A station of a woodworking machine is moved along its bed by a hand-cranked steel screw, Tr28 x 5. This nut joins the station to the screw. Measure from the screw's axis and from the outer face of the lug that holds the nut.

- The lug is part of the iron saddle: 40 mm thick, 84 mm wide, with a 44 mm bore right through. It ends 38 mm below the axis; the saddle's ceiling is 30 mm above it.
- Oil drips into the bore from above, 20 mm in from the outer face.
- At the end of travel the lug's outer face meets a rib of the bed. The rib's top is 25 mm below the axis, and whatever projects from the lug has to pass over it.
- Moving the station takes 630 N in either direction.
- It should last twenty years in wood dust, with weekly oiling.
- The nut must fit both mirrored stations. 120 a year.

Twenty years against a steel screw calls for bronze, here CuSn12 from continuous-cast bar. Body, shoulder and thread are cut in one set-up, so the thread is square to the face that seats on the lug.

The round body, 43.95 mm in a 44 mm bore, fills the lug's 40 mm. A 12 mm flange lies on the outer face. It takes the pull in one direction, and two M8 screws, 31 mm to either side, take it in the other. With the flange the thread is 52 mm long, about ten turns, and carries 630 / (π x 25.5 x 2.5 x 10.4) = 0.3 MPa.

The flange is 82 mm wide but only 46 mm high. Its lower edge is 23 mm below the axis and clears the stop rib by 2 mm.

Two 5 mm oil holes enter from opposite sides, 20 mm behind the flange. One of them faces the drip whichever way up the nut is fitted.

CAD program (FreeCAD, mm):

```python
"""Length nut. z runs outward along the screw's axis from the lug's outer face; x is upright in the machine."""

import FreeCAD as App
import Part
from FreeCAD import Vector

LEFT, RIGHT = -1, 1
PLAY = 0.05  # running clearance of machined faces
CLEAR = {4: 4.5, 5: 5.5, 6: 6.6, 8: 9, 10: 11, 12: 13.5, 16: 17.5}  # ISO 273 clearance holes
OIL_HOLE = 5
LENGTH_D = 28
LENGTH_NUT_D, LENGTH_NUT_L, LENGTH_NUT_FLANGE, LENGTH_NUT_SCREW_Y = 44, 40, 12, 31
LUG_W = 84
X, Y, Z = Vector(1, 0, 0), Vector(0, 1, 0), Vector(0, 0, 1)


def make_length_nut():
    width, length = LENGTH_NUT_D + 2, LUG_W - 2
    flange = Part.makeBox(width, length, LENGTH_NUT_FLANGE, Vector(-width / 2, -length / 2, 0))
    upright = [e for e in flange.Edges if abs(e.BoundBox.ZLength - LENGTH_NUT_FLANGE) < 0.01]
    flange = flange.makeFillet(8, upright)

    radius = (LENGTH_NUT_D - PLAY) / 2
    lead = Part.makeCone((LENGTH_NUT_D - 2) / 2, radius, 1, -LENGTH_NUT_L * Z)
    body = Part.makeCylinder(radius, LENGTH_NUT_L - 1, (1 - LENGTH_NUT_L) * Z)
    nut = flange.multiFuse([body, lead]).removeSplitter()

    # thread
    holes = [Part.makeCylinder(LENGTH_D / 2, LENGTH_NUT_L + LENGTH_NUT_FLANGE, -LENGTH_NUT_L * Z)]
    # screws
    for y in (-LENGTH_NUT_SCREW_Y, LENGTH_NUT_SCREW_Y):
        holes.append(Part.makeCylinder(CLEAR[8] / 2, LENGTH_NUT_FLANGE, y * Y))
    # oil holes
    for side in (LEFT, RIGHT):
        mouth = Vector(-side * LENGTH_NUT_D / 2, 0, -LENGTH_NUT_L / 2)
        holes.append(Part.makeCylinder(OIL_HOLE / 2, 10, mouth, side * X))
    return nut.cut(holes)


result = make_length_nut()
Part.show(result)
```
